- Closes the end of a vacuum pump and holds the rear bearing's floating bush. It is removed at every bearing service.
- Datum: the floor of the base's recess; plus is outward. The recess is 40 mm across and 6 deep, and a cold plate may lie over it.
- A 24 mm bore leads inward to −10, where a wider motor room begins. The motor's windings start at −12.
- Three M3 threads, 6.2 deep, on a 30 mm circle at 30, 150 and 270°.
- Bush: 18 mm outside, from −10.5 to 4, on two O-rings of 18 × 1.5 centred at −8.4 and −5.6. It needs 0.05 mm a side to float.
- One bar presses from outside; the bearing spring pushes outward with 14 N.
- The base is aluminium. 1,500 a year.

Bearing position depends on this part, so the pilot, the 18.1 mm bore and its grooves are turned in one chucking. In 6061 it grows with the base.

The pilot is 23.98 mm and 11 mm long, which keeps 1 mm from the windings. A groove of 21.7 mm root takes a 1.5 mm cord, squeezed 23 % against the 24 mm bore. The bush's two grooves are 20.6 mm across and 2 mm wide; they squeeze their rings 13 %, enough to hold the bush and still let it move.

The bore stops at 4, leaving a 2 mm end wall. The 39.5 mm flange is 6 mm thick and so lies flush, with the 3 mm screw heads in counterbores 3.3 mm deep, clear of the cold plate. The screw holes are tapped M4: M3 screws pass through them, and M4 screws pull the cap off against its O-ring.

CAD program (build123d, mm):

```python
"""Bearing cap."""

from math import cos, radians, sin
from build123d import *

EDGE = 0.3
LEAD_IN = 0.5
SLIP = 0.02  # play of a pilot, taken off the male part
BASE_Z = 74
BASE_H = 56
BEARING_W = 5
FLOAT = 0.1
DAMPER_DEEP, DAMPER_W, DAMPER_AT = 1.3, 2, (1.1, 3.9)  # squeezed 13 %
SPRING_FITTED = 7.5
BUSH_D = 18
BUSH_FLOOR_T = 1
SPRING_FLOOR = BEARING_W + SPRING_FITTED
BUSH_END = SPRING_FLOOR + BUSH_FLOOR_T
CAP_D = 39.5
CAP_SINK = (6.2, 3.3)
CAP_CIRCLE, CAP_ANGLES = 30, (30, 150, 270)
CAP_T, CAP_PILOT_D, CAP_PILOT_L, CAP_GROOVE = 6, 24, 11, (21.7, -3.4, -1.4)
CAP_FLOOR, PULLER_THREAD = 4, 4  # the screw holes are tapped a size larger, to pull the cap by
CAP_Z = BASE_Z + BASE_H - CAP_T
REAR_BEARING_Z = CAP_Z + CAP_FLOOR - BUSH_END
CUT = Mode.SUBTRACT


def boss(d, z0, z1, mode=Mode.ADD):
    """A cylinder on the z axis, between two heights."""
    with Locations((0, 0, (z0 + z1) / 2)):
        Cylinder(d / 2, abs(z1 - z0), mode=mode)


def bore(d, z0, z1):
    boss(d, z0, z1, CUT)


def turned(*points, mode=Mode.ADD):
    """Revolves a section of (diameter, z) points."""
    with BuildSketch(Plane.XZ) as section:
        Polygon(*[(d / 2, z) for d, z in points], align=None)
    revolve(section.sketch, Axis.Z, mode=mode)


def groove(mouth_d, root_d, z0, z1):
    turned((mouth_d, z0), (root_d, z0), (root_d, z1), (mouth_d, z1), mode=CUT)


def rims(piece, *places):
    """The circular edges at these (diameter, z)."""
    return [e for e in piece.edges().filter_by(GeomType.CIRCLE) for d, z in places
            if abs(2 * e.radius - d) < 1e-3 and (e.arc_center - Vector(0, 0, z)).length < 1e-3]


def on_circle(d, angles, z=0):
    return [(d / 2 * cos(radians(a)), d / 2 * sin(radians(a)), z) for a in angles]


def damper_grooves(ring_d, bearing_z):
    return [(ring_d + 2 * DAMPER_DEEP, bearing_z + at - DAMPER_W / 2, bearing_z + at + DAMPER_W / 2) for at in DAMPER_AT]


with BuildPart() as cap:
    boss(CAP_D, 0, CAP_T)
    boss(CAP_PILOT_D - SLIP, -CAP_PILOT_L, 0)
    groove(CAP_PILOT_D, *CAP_GROOVE)
    bore(BUSH_D + FLOAT, -CAP_PILOT_L, CAP_FLOOR)
    for damper in damper_grooves(BUSH_D, REAR_BEARING_Z - CAP_Z):
        groove(BUSH_D, *damper)
    chamfer(rims(cap, (CAP_PILOT_D - SLIP, -CAP_PILOT_L), (BUSH_D + FLOAT, -CAP_PILOT_L), (CAP_D, 0)), LEAD_IN)
    chamfer(rims(cap, (CAP_D, CAP_T)), EDGE)
    with Locations(*on_circle(CAP_CIRCLE, CAP_ANGLES, CAP_T)):
        CounterBoreHole(PULLER_THREAD / 2, CAP_SINK[0] / 2, CAP_SINK[1])

result = cap.part
```
